In a lifting magnet, this block leads flux from a switchable magnet and four fixed magnets down to a replaceable pole shoe. Take its lower face as z = 0. The shoe below is 95 mm square, with clearance holes for M10 at x = ±28 mm. The fixed magnets, 85 x 20 mm, lie against all four sides from z = 7 to 27, 19.5 mm thick toward a neighbouring block and 9.5 mm toward the frame; the next blocks stand at 115 mm pitch. A spacer grid with 95.2 mm square openings lies at z = 27 to 30. At z = 35 begins the AlNiCo block, 86 mm square and 35 mm thick with a 13.5 mm hole, and behind it a yoke tapped M12, 24 mm deep. The coil former's mouth, from z = 30 up, is 87.6 mm square. Flux reaches 11.4 mWb and the pull on the shoe 9 kN. It is sealed in resin; 1,200 are needed a year.

The block must carry flux first and 9 kN second, so it is plain S235, sawn from bar and milled. At 95 mm square, less its holes, it has about 8,540 mm², and 11.4 mWb makes 1.3 T, well short of saturation. The sides leave 20 mm to the next block for a 19.5 mm magnet.

Above the 30 mm body an 86 mm square neck, 5 mm high, reaches into the coil former and meets the AlNiCo over its whole face. That top is ground, because any gap there costs flux. A 1 mm chamfer leads the block into the grid.

One M12 screw through the middle clamps block and AlNiCo to the yoke. Its counterbore is 20 mm wide and 18 mm deep, so the 12 mm head stays 6 mm below the face and the shoe seats flat. A 70 mm screw then has 70 - 17 - 35 = 18 mm in the yoke's thread. Two M10 threads, 21 mm deep, take the shoe.

CAD program (FreeCAD, mm):

```python
"""Pole core."""

import FreeCAD as App
import Part
from FreeCAD import Vector

TAP_DEPTH = {4: 12, 6: 14, 8: 19, 10: 21, 12: 24, 16: 34}  # blind threads by size
CLEAR = {3: 3.4, 4: 4.5, 5: 5.5, 6: 6.6, 8: 9, 10: 11, 12: 13.5, 16: 17.5}  # ISO 273 medium
POLE = 95
POLE_R = 4
CORE_H = 30
NECK_H = 5
POLE_LEAD = 1  # lead-in of the cores, into the grid and for the fixed magnets
SHOE_SCREW_X = 28
TIE_BORE, TIE_BORE_H = 20, 18
ALNICO, ALNICO_R = 86, 3


def square(side, radius, z, height):
    block = Part.makeBox(side, side, height, Vector(-side / 2, -side / 2, z))
    corners = [e for e in block.Edges if abs(e.CenterOfMass.z - z - height / 2) < 0.01]
    return block.makeFillet(radius, corners)


core = square(POLE, POLE_R, 0, CORE_H)
rims = [e for e in core.Edges if abs(e.CenterOfMass.z - CORE_H / 2) > 1]
core = core.makeChamfer(POLE_LEAD, rims)
core = core.fuse(square(ALNICO, ALNICO_R, CORE_H, NECK_H)).removeSplitter()

holes = [
    Part.makeCylinder(CLEAR[12] / 2, CORE_H + NECK_H + 2, Vector(0, 0, -1)),
    Part.makeCylinder(TIE_BORE / 2, TIE_BORE_H),
]
for x in (-SHOE_SCREW_X, SHOE_SCREW_X):
    holes.append(Part.makeCylinder(5, TAP_DEPTH[10], Vector(x, 0, 0)))
for hole in holes:
    core = core.cut(hole)

result = core
Part.show(result)
```
